Moving end of a prosthetic thumb, shut by a tendon and opened by a spring. Origin on its pivot; y to the tip, z to the thumb's back.

1. Pivot: a 3 x 12 mm pin along x, fixed in this part and knurled for 2 mm at the end that goes in last. The base's tongue is 7.4 mm wide with a 3.9 mm radius.
2. Travel: 55 degrees open and 35 shut from rest, ending on the base. Its neck has a stop face at 110 degrees from +y toward +z. Its two lugs, 10 mm over both, have flats 2.64 mm below the pivot in the shut position.
3. Tendon: 0.8 mm cord with a spliced eye on a 2 x 6 mm steel pin, knurled like the pivot's, pulling up to 150 N on a lever of up to 8.3 mm. Between the lugs is a gap 7 mm wide for whatever carries this pin.
4. A torsion spring on the pivot, 0.5 mm wire, 2.3 mm coil radius, six turns, legs 9 mm long. At rest the legs point opposite ways, on a slope that rises 12 degrees toward the tip.
5. A glued rubber pad must cover the gripping face and the nose.
6. Length up to 42 mm from the pivot. 300 a year.

A pull of 150 N on a small nylon part is the hard point, so the design starts at the tendon's pin. It sits in a horn, 3.5 mm forward of the pivot and 7.5 mm below it, which gives the full 8.3 mm lever. The horn is 6 mm wide and forked by a 1.6 mm slot for the eye. Each side bears on 2.2 x 2 mm of pin, so 75 N makes 17 MPa. There is 1.5 mm of wall round the hole.

The part is a PA12 powder print, because the forked horn and the spring's slot would need several set-ups to mill. Both pin holes are reamed undersize to grip: 2.92 mm for the pivot and 1.95 mm for the tendon's pin. The knurls keep the pins in, as smooth ones would creep out of the nylon.

Round bosses 13.6 mm over all give the pivot pin its length. The neck stops on the floor of the tip's slot, and a flat land shuts on the lugs. The face is cut back on a plane of 28 degrees, which makes a plain bed for the rubber.

The model, in CadQuery:

```python
"""Thumb tip."""

import math
import cadquery as cq

PIN_D = 3
PIN_PRESS = 0.08
THUMB_TIP = ((-4.5, -6.4, 6.4, -3, 9.4, 3.4, 3, 3.5), (0, -6.5, 6.5, -3, 9.9, 3.4, 3, 3.5), (9, -7, 7, -1, 10.7, 3, 2.7, 5), (19, -8.2, 8.2, -1.2, 10.2, 2.8, 2.7, 4.5),
             (27.5, -8.7, 8.7, -0.5, 11.7, 2.8, 2.8, 6), (32.8, -8.3, 8.3, 2.4, 14, 2.8, 2.8, 8.5), (35.5, -7.1, 7.1, 6, 15.3, 2.8, 2.8, 11), (36.4, -5.4, 5.4, 10.2, 15, 2.8, 2.8, 12.6))
HUB_GAP = 0.3
ANCHOR_D = 2
ANCHOR_PRESS = 0.05
ANCHOR_WALL = 1.5
WIRE_D, COIL_PITCH, LEG_L = 0.5, 0.52, 9  # torsion springs
THUMB_SPRING = (2.3, 6, 93, PIN_D)  # coil radius, turns, preload as drawn, pin; 1160 MPa when shut
THUMB_HUB_R = 3.9
THUMB_HUB_W = 13.6
THUMB_OPEN = 55
THUMB_GAPE = 20
THUMB_FORK_W = 7.9
THUMB_LAND, THUMB_LAND_Y, THUMB_LAND_W = -2.6, (2, 8.5), 10  # a flat under the tip, which shuts on the base's two lugs
THUMB_SPRING_TILT = 12
HORN = (3.5, -7.5)
HORN_R = ANCHOR_D / 2 + ANCHOR_WALL
THUMB_ANCHOR_L = 6
HORN_SLOT = 1.6
HORN_SLOPES = (65, 50)
THUMB_PAD_SLOPE, THUMB_PAD_START = 28, (14, 0.8)  # the rubber covers the thumb's face and its nose, up to the nail


def smoothed(rows, count):
    """Rows at even steps, on curves that pass through the given ones and never overshoot them."""
    steps = [math.hypot(b[0] - a[0], max(abs(v - u) for u, v in zip(a[1:5], b[1:5]))) for a, b in zip(rows, rows[1:])]
    rates = [[(v - u) / h for u, v in zip(a, b)] for a, b, h in zip(rows, rows[1:], steps)]
    slopes = [rates[0], *([2 * p * q / (p + q) if p * q > 0 else 0 for p, q in zip(a, b)] for a, b in zip(rates, rates[1:])), rates[-1]]
    out = []
    for i in range(count):
        s, k = i * sum(steps) / (count - 1), 0
        while k < len(steps) - 1 and s > steps[k]:
            s, k = s - steps[k], k + 1
        t, h = s / steps[k], steps[k]
        out.append([(1 + 2 * t) * (1 - t) ** 2 * a + t * (1 - t) ** 2 * h * p + t * t * (3 - 2 * t) * b + t * t * (t - 1) * h * q
                    for a, b, p, q in zip(rows[k], rows[k + 1], slopes[k], slopes[k + 1])])
    return out


def section(row, count=12):
    """The outline of a row."""
    y, x0, x1, z0, z1, above, below, mid = row
    edges = []
    for high, power in ((z1 - mid, above), (z0 - mid, below)):
        points = []
        for k in range(count + 1):
            t = k * math.pi / count
            c, s = math.cos(t), abs(math.sin(t))
            full = (abs(c) ** power + s ** power) ** (-1 / power)
            points.append(cq.Vector((x0 + x1) / 2 + (x1 - x0) / 2 * full * c, y, mid + high * full * s))
        tangents = [cq.Vector(0, 0, way * high * math.pi / count) for way in (1, -1)]
        edges.append(cq.Edge.makeSpline(points, tangents, parameters=list(range(count + 1)), scale=False))
    return cq.Wire.assembleEdges(edges)


def body(rows, count=14):
    """The smooth solid through the rows."""
    return cq.Workplane(obj=cq.Solid.makeLoft([section(row) for row in smoothed(rows, count)]))


def slab(x, y, z):
    """The block between two values of each of x, y and z."""
    return cq.Workplane("XY").box(x[1] - x[0], y[1] - y[0], z[1] - z[0], centered=False).translate((x[0], y[0], z[0]))


def prism(points, low, high):
    """A polygon of y and z, drawn out from low to high along x."""
    return cq.Workplane("YZ", origin=(low, 0, 0)).polyline(points).close().extrude(high - low)


def both(width):
    return -width / 2, width / 2


def coil_width(spring):
    return spring[1] * COIL_PITCH


def leg_z(spring):
    """Height of a torsion spring's legs over the pivot; its coil hangs on the pin."""
    return (spring[3] + WIRE_D) / 2


def spring_room(spring):
    """Slot for a torsion spring's coil, and the channel for the leg that points along +y and bears at its tip."""
    half, reach, roof = (coil_width(spring) + WIRE_D + 0.3) / 2, spring[0] + 0.7, leg_z(spring) + WIRE_D / 2 + 0.03
    slot = [(-8, roof + 0.45), (reach, roof + 0.45), (reach, -5), (-8, -5)]
    channel = [(0, roof + 0.45), (reach, roof + 0.45), (LEG_L + 0.4, roof), (LEG_L + 0.4, roof - 1.5), (0, roof - 1.5)]
    return prism(slot, -half, half).union(prism(channel, 0, half))


def hub(r, width):
    return cq.Workplane("YZ", origin=(-width / 2, 0, 0)).circle(r).extrude(width)


def pad_room():
    """What a grip pad takes of its digit, under the plane of its bed."""
    return slab((-12, 12), (0, 32), (-12, 0))


def from_pivot(angle, r):
    """y and z of the point at r from the thumb's pivot, at this angle from +y toward +z."""
    return r * math.cos(math.radians(angle)), r * math.sin(math.radians(angle))


tip = (
    body(THUMB_TIP, count=22)
    .cut(prism([(0, 0), (0, 14), (-8, 14), (-8, -8), (7, -8)], -10, 10))
    # round bosses of the pin, and the land
    .union(hub(THUMB_HUB_R, THUMB_HUB_W))
    .union(slab(both(THUMB_LAND_W), THUMB_LAND_Y, (THUMB_LAND, 2)))
    .cut(hub(THUMB_HUB_R + HUB_GAP, THUMB_FORK_W))
    .cut(spring_room(THUMB_SPRING).rotate((0, 0, 0), (1, 0, 0), THUMB_SPRING_TILT))
    # the base's neck enters here, and stops on the floor
    .cut(prism([(0, 0), from_pivot(90 + THUMB_GAPE - THUMB_OPEN - 0.3, 16), (-1, 16)], *both(THUMB_FORK_W)))
)

# horn that carries the tendon's pin
horn = cq.Sketch().push([HORN]).circle(HORN_R)
for slope in HORN_SLOPES:
    y, z = from_pivot(slope, 12 / 2)
    horn = horn.reset().push([(HORN[0] + y, HORN[1] + z)]).rect(12, 2 * HORN_R, angle=slope)
horn = (
    horn.reset()
    .push([(10, 5)])
    .rect(20, 10, mode="s")
    .reset()
    .circle(THUMB_HUB_R + HUB_GAP, mode="s")
    .clean()
)
tip = tip.union(cq.Workplane("YZ", origin=(-THUMB_ANCHOR_L / 2, 0, 0)).placeSketch(horn).extrude(THUMB_ANCHOR_L))

# that pin's hole and the slot for the tendon's eye
eye_slot = slab(both(HORN_SLOT), (-5, 2.2), (-5, 4)).rotate((0, 0, 0), (1, 0, 0), HORN_SLOPES[1])
tip = tip.cut(hub((ANCHOR_D - ANCHOR_PRESS) / 2, 20).translate((0, *HORN))).cut(eye_slot.translate((0, *HORN)))

pad = pad_room().rotate((0, 0, 0), (1, 0, 0), THUMB_PAD_SLOPE).translate((0, *THUMB_PAD_START))
result = tip.cut(hub((PIN_D - PIN_PRESS) / 2, 20)).cut(pad)
```
